Two movable stops sit on this ring, round the shaft of a swivel drive. z = 0 is its seat on the housing, y is up.
- Housing: a pilot 16.03 across stands 1.7 above the seat. A lug above the axis has flats 15.21 apart, 3.7 deep below the seat; its foot is 16 wide. A pedestal 12 wide lies below the axis. M3 threads at (0, 16.7) and (0, -14.4). The housing's face is at z = -6.25, and at -4.75 inside 18 radius.
- Stops, one each side: each is set in steps of 5 degrees. Its 3 mm tongue and M3 clamp screw run at 14 radius, from 60 degrees below the horizontal to 76 above. Clamp nuts, 7 x 5 x 3.5, run underneath.
- A lever sweeps past at z = 4.6.
- A hood of 21.2 mm inner radius hooks under the edge, with three barbs reaching in to 20.6, each 16 degrees wide, at 47, 167 and 287 degrees from +x. Straight below the axis a rib on the hood, 1.2 wide, reaches in to 20.3 radius and down to z = 0; it needs a notch in the edge.
Each blow is 650 N at 12.5 radius, 6.5 above the ring's top. 10,000 a year.

Teeth, slots and rim all face along the axis, so the ring can be pressed and sintered in steel, with the teeth in the upper punch. Only the bore, the lands and the screw seats are machined.

Screws alone could slip under a blow's 650 N together with its 650 N x 12.5 mm = 8.1 N m. So the 16 mm bore is pressed on the pilot for the side force, and two lands 15.2 mm apart grip the lug for the torque. The countersunk M3 screws just hold the ring down.

The plate is 3.6 mm thick, which leaves 1 mm under the lever. Radial teeth at 5 degrees lie outside each slot. The slot is 3.2 mm wide, to guide the tongue.

A blow tips the stop outward and bends the toothed rail where the slot ends below. There the slot's outer corner has a 2.4 mm radius, and a web 4 mm deep ties the rail to the rim. I still estimate 225 MPa there with the stop at its lowest, close to what the steel bears, so it needs an endurance test.

CAD program (build123d, mm):

```python
"""Track ring. The underside of the slotted plate is z = 0. Its bore grips the housing's pilot and its lands the lug, so the screws only hold it down."""

import math
from build123d import *

THICK = 20.5
HALF = THICK / 2
LEAD_IN = 0.3
PILOT_D = 16
LUG_W = 16
FLATS_W = 15.2
FLATS_DEPTH = 3.7
LAND_ROOT = 0.4
TRACK_Z, TRACK_T = 16.5, 3.6
TRACK_R, TRACK_RELIEF = 21.1, 0.4  # relieved between the hood's barbs, where the hood flattens as it springs
SKIRT_IN, SKIRT_R, SERRATIONS, SERRATION_DEPTH = 18.2, 20.2, 90, 0.3
TRACK_PLAY = 0.25
TRACK_SCREWS = [(0, 16.7), (0, -14.4)]
TRACK_CLEAR = 3.4
TRACK_SINK = 6.8
TRACK_RECESS = 0.6
PEDESTAL_W = 12
SLOT_R, SLOT_W, SLOT_CORNER = 14, 3.2, 1.2
SLOT_ROOT, SLOT_TIP = 2.4, 0.5  # outer and inner corner of a slot's lower end, where the blows bend the toothed rail
WEB_END, WEB_H = -48, 4  # a web under that end of the rail, from the pedestal to just short of the clamp nut's travel
TOOTH_PITCH, TEETH_FROM, TEETH_TO = 5, -70, 75  # face teeth that lock the stops, in degrees from +x and likewise from -x
TEETH_IN = 16.1
TEETH_OUT = 20.2
TOOTH_FLANK = 30
TOOTH_FOOT, TOOTH_H = 0.62, 0.35  # as shares of the pitch at each radius
STOP_ANGLE = 15  # of each flank of the lever from its middle; a stop is drawn with that flank along +x
CLAMP_ANGLE = 53
CLAMP_THREAD = 3
TONGUE_FROM = 30
STOP_TRAVEL, STOP_SPARE = 105, 2
TABS = 3
SEAT_R = 20.3
SEAT_W = 1.2
BARB_AT = 47
BARB_ANGLE = 16


def polar(r, angle):
    return r * math.cos(math.radians(angle)), r * math.sin(math.radians(angle))


def slope(angle):
    return math.tan(math.radians(angle))


ON_BASE = (Align.CENTER, Align.CENTER, Align.MIN)


def section(*points):
    """Half of a round piece, from (radius, z) corners."""
    with BuildSketch(Plane.XZ) as half:
        Polygon(*points, align=None)
    return half.sketch


def sector(inner, outer, start, end):
    """Part of a ring, between two angles."""
    middle = (start + end) / 2
    with BuildSketch() as shape:
        with BuildLine():
            ThreePointArc(polar(inner, start), polar(inner, middle), polar(inner, end))
            ThreePointArc(polar(outer, start), polar(outer, middle), polar(outer, end))
            Line(polar(inner, start), polar(outer, start))
            Line(polar(inner, end), polar(outer, end))
        make_face()
    return shape.sketch


def face_teeth(angles, play=0.0):
    """Radial teeth that hang below z = 0 and grow with the radius; they bear on their flanks, and play comes off their tips and ends."""
    lean = slope(TOOTH_FLANK)
    with BuildPart() as tooth:
        with BuildSketch(Plane.XZ):
            inner, outer = TEETH_IN + 3 * play, TEETH_OUT - 3 * play
            low, high = [r * math.radians(TOOTH_PITCH) * TOOTH_H - play for r in (inner, outer)]
            Polygon((inner, 0), (inner + low * lean, -low), (outer - high * lean, -high), (outer, 0), align=None)
        extrude(amount=TRACK_T, both=True)
        for side in (1, -1):
            split(bisect_by=Plane((0, 0, 0), z_dir=Vector(0, -side, lean).rotate(Axis.Z, side * TOOTH_PITCH * TOOTH_FOOT / 2)))
    return [tooth.part.rotate(Axis.Z, angle) for angle in angles]


def track_grooves():
    angles = range(TEETH_FROM, TEETH_TO + 1, TOOTH_PITCH)
    return [groove.moved(Location((0, 0, TRACK_T))) for groove in face_teeth([*angles, *[180 - angle for angle in angles]])]


def track_slots():
    """Each slot ends at the clamp screw one way and at the stop's tongue the other."""
    start = STOP_ANGLE + TONGUE_FROM - STOP_TRAVEL
    end = STOP_ANGLE + CLAMP_ANGLE + STOP_SPARE + math.degrees(math.asin(CLAMP_THREAD / 2 / SLOT_R))
    with BuildSketch() as slots:
        add(sector(SLOT_R - SLOT_W / 2, SLOT_R + SLOT_W / 2, start, end))
        fillet(slots.vertices().sort_by(Axis.Y)[2:], SLOT_CORNER)
        for side, radius in ((1, SLOT_ROOT), (-1, SLOT_TIP)):
            fillet(slots.vertices().sort_by_distance(polar(SLOT_R + side * SLOT_W / 2, start))[0], radius)
        mirror(about=Plane.YZ)
    return slots.sketch


def track_skirt():
    """The serrated wall that the nuts run behind; its gap is opened out to take the housing's lug."""
    with BuildSketch() as skirt:
        Polygon(*[polar(SKIRT_R - SERRATION_DEPTH * (k % 2), 90 + k * 180 / SERRATIONS) for k in range(2 * SERRATIONS)], align=None)
        Circle(SKIRT_IN, mode=Mode.SUBTRACT)
        Rectangle(FLATS_W - 2 * LAND_ROOT, 2 * SKIRT_R, align=(Align.CENTER, Align.MIN), mode=Mode.SUBTRACT)
    return skirt.sketch


def track_webs():
    """They tie the root of each toothed rail to the skirt, on both sides of the housing's pedestal."""
    with BuildSketch() as webs:
        add(sector(SLOT_R + SLOT_W / 2, SKIRT_IN, -90, WEB_END))
        Rectangle(PEDESTAL_W + 2 * TRACK_PLAY, 2 * SKIRT_R, mode=Mode.SUBTRACT)
        fillet(webs.vertices().sort_by_distance((0, 0))[:2], LAND_ROOT)
        mirror(about=Plane.YZ)
    return webs.sketch


def track_outline():
    with BuildSketch() as shape:
        Circle(TRACK_R - TRACK_RELIEF)
        with PolarLocations(0, TABS, BARB_AT):
            add(sector(SKIRT_IN, TRACK_R, -1.5 * BARB_ANGLE, 1.5 * BARB_ANGLE))
        with Locations((0, -TRACK_R)):
            Rectangle(SEAT_W + 0.3, 2 * (TRACK_R - SEAT_R + TRACK_PLAY), mode=Mode.SUBTRACT)
    return shape.sketch


SKIRT_H = TRACK_Z - HALF - TRACK_PLAY
SKIRT_GAP, LAND_H = LUG_W + 2 * TRACK_PLAY, FLATS_DEPTH - TRACK_PLAY

with BuildPart() as track:
    extrude(track_outline(), TRACK_T, dir=(0, 0, 1))
    extrude(track_skirt(), SKIRT_H, dir=(0, 0, -1))
    extrude(track_webs(), WEB_H, dir=(0, 0, -1))

    # the skirt's gap: two lands on the lug's flats, and clear of its cast foot
    with BuildSketch(Plane.XZ):
        RectangleRounded(FLATS_W, SKIRT_H, LAND_ROOT, align=(Align.CENTER, Align.MAX))
        with Locations((0, -LAND_H)):
            RectangleRounded(SKIRT_GAP, SKIRT_H, LAND_ROOT, align=(Align.CENTER, Align.MAX))
    extrude(amount=-SKIRT_R, mode=Mode.SUBTRACT)

    # slots, teeth, bore and screw holes
    extrude(track_slots(), TRACK_T, dir=(0, 0, 1), mode=Mode.SUBTRACT)
    add(track_grooves(), mode=Mode.SUBTRACT)
    r = PILOT_D / 2
    revolve(section((0, 0), (r + LEAD_IN, 0), (r, LEAD_IN), (r, TRACK_T), (0, TRACK_T)), Axis.Z, mode=Mode.SUBTRACT)
    with Locations((0, 0, TRACK_T - TRACK_RECESS)):
        with Locations(*TRACK_SCREWS):
            Cylinder(TRACK_SINK / 2, TRACK_RECESS, align=ON_BASE, mode=Mode.SUBTRACT)
            CounterSinkHole(TRACK_CLEAR / 2, TRACK_SINK / 2, TRACK_T - TRACK_RECESS, 90)

result = track.part
```
